Design the tray that carries nine sealed battery cells under a side beam of an industrial cart.

- A cell is 111 x 171 x 330 mm and weighs 15.5 kg. It lies with the 171 upright and its poles toward the outside of the cart.
- Cells stand 7 mm apart, and as far from each end. Foam pads, 8 mm thick when squeezed, lie before and behind the row.
- Each cell must slide out toward the outside while the tray stays in place.
- Upright hangers, 1,069 mm apart inside, are welded to the tray's ends. A bar 10 thick and 30 deep is welded under its outer edge. A removable cover, screwed to the bar's outer face and flush against the floor's edge, squeezes the pads and holds the cells in.
- From the beam's underside, the cells' tops may come no closer than 5 mm, and the tray may reach 205 mm down.
- Jolts from floor joints. 120 a year.

The cells have to leave sideways, so the tray can have only a floor and a back wall. That is one bend in a 6 mm S235 sheet, cut by laser, with no tooling of its own.

The floor is 346 mm deep inside: 330 for the cell and 8 for each pad. It is 1,069 mm long and fits between the hangers. The back wall is 177 mm high, level with the cells' tops. The bend's inside radius is 8 mm, so it ends just where the pad holds the cell off and no cell rides up on it.

Nine cells weigh 1.37 kN. The back wall on edge carries its half almost without stress. The outer edge leans on the bar under it: 0.68 kN x 1,069 / 8 = 91 N m on 1,500 mm³, about 61 MPa even without help from the floor, which leaves room for jolts.

The part in build123d (millimetres):

```python
"""Battery tray. x runs outward from the cart's centre line and z up from the ground; the beam's underside is at z = 296."""

from build123d import *

CELL, CELL_GAP, TRAY_CELLS = (111, 171, 330), 7, 9
CELL_PITCH = CELL[0] + CELL_GAP
TRAY_X = 660
TRAY_Z = 109
TRAY_W = 352
TRAY_T = 6
TRAY_R = 8
TRAY_L, TRAY_FRONT = TRAY_CELLS * CELL_PITCH + CELL_GAP, TRAY_X + TRAY_W
CELL_Z = TRAY_Z + TRAY_T + CELL[1] / 2
Z = Vector(0, 0, 1)


def outline(*corners, plane=Plane.XY):
    """A sketch through corners; a third number rounds that corner."""
    with BuildSketch(plane) as shape:
        with BuildLine():
            Polyline(*[corner[:2] for corner in corners], close=True)
        make_face()
        for u, v, radius in (corner for corner in corners if len(corner) == 3):
            fillet(shape.vertices().sort_by_distance((u, v, 0))[0], radius)
    return shape.sketch


def beside(path, distance):
    """The corners of a line that runs on the left of a path, each with the sense in which it turns there."""
    points = [Vector(*corner[:2]) for corner in path]
    ways = [(b - a).normalized() for a, b in zip(points, points[1:])]
    for point, before, after in zip(points, [ways[0], *ways], [*ways, ways[-1]]):
        at = point + Z.cross(before + after) * (distance / (1 + before.dot(after)))
        yield at.X, at.Y, before.cross(after).Z


def bent(path, thick, radius, plane):
    """The section of a bent sheet, from the corners of its middle line."""
    left, right = [[(u, v, radius + thick * (turn * side < 0)) if abs(turn) > 0.01 else (u, v) for u, v, turn in beside(path, side * thick / 2)] for side in (1, -1)]
    return outline(*left, *reversed(right), plane=plane)


with BuildPart() as tray:
    back, floor = TRAY_X + TRAY_T / 2, TRAY_Z + TRAY_T / 2
    extrude(bent([(back, CELL_Z + CELL[1] / 2), (back, floor), (TRAY_FRONT, floor)], TRAY_T, TRAY_R, Plane.XZ), TRAY_L / 2, both=True)

result = tray.part
```
